Inside a torque sensor, two fixed coils and a bearing are kept apart in a 30 mm bore by three rings, each filling a gap of 19 mm, which makes 2,400 rings a year. Each coil has a key on both faces, 3 mm wide and 1 mm high, by which the rings must stop it turning, and parts up to 25 mm across turn inside them. From outside, one ring must let in a magnetic sensor, 2.9 mm wide and 5.9 mm long, centred 11.5 mm from its front face, and another the tip of an M3 screw and coil leads 0.8 mm thick; only a light wave washer presses on the stack.

The three places ask for different openings, but one straight slit covers them all. It is 3.2 mm wide and runs the full 19 mm. The coil's key fits it with 0.1 mm a side and the sensor with 0.15 mm, and the screw tip and folded leads go in as well. Because the slit is open at both ends, the ring works either way round and in any of the three places, so there is one piece to make and none to mix up.

The outside is 29.9 mm, an easy slide in the bore. The inside is 26.5 mm, which clears the turning parts by 0.75 mm and leaves a 1.7 mm wall, deep enough to hide the leads.

Aluminium tube is turned, parted and slit. Steel would draw the field away from the magnetic sensor, and the axial load is too small to need it. The outer edges are chamfered 0.3 mm to enter the bore.

The part in CadQuery (millimetres):

```python
"""Coil spacer."""

import cadquery as cq

BREAK = 0.3
B6903 = (17, 30, 7)
SPACER_LENGTH = 19
SPACER_BORE = 26.5
SPACER_SLIT = 3.2

spacer = (
    cq.Workplane("XY")
    .circle((B6903[1] - 0.1) / 2)
    .extrude(SPACER_LENGTH)
    .faces("<Z or >Z")
    .edges()
    .chamfer(BREAK)
    .faces(">Z")
    .workplane()
    .hole(SPACER_BORE)
)

slit = cq.Workplane("XY").box(B6903[1], SPACER_SLIT, SPACER_LENGTH, centered=(False, True, False))

result = spacer.cut(slit)
```
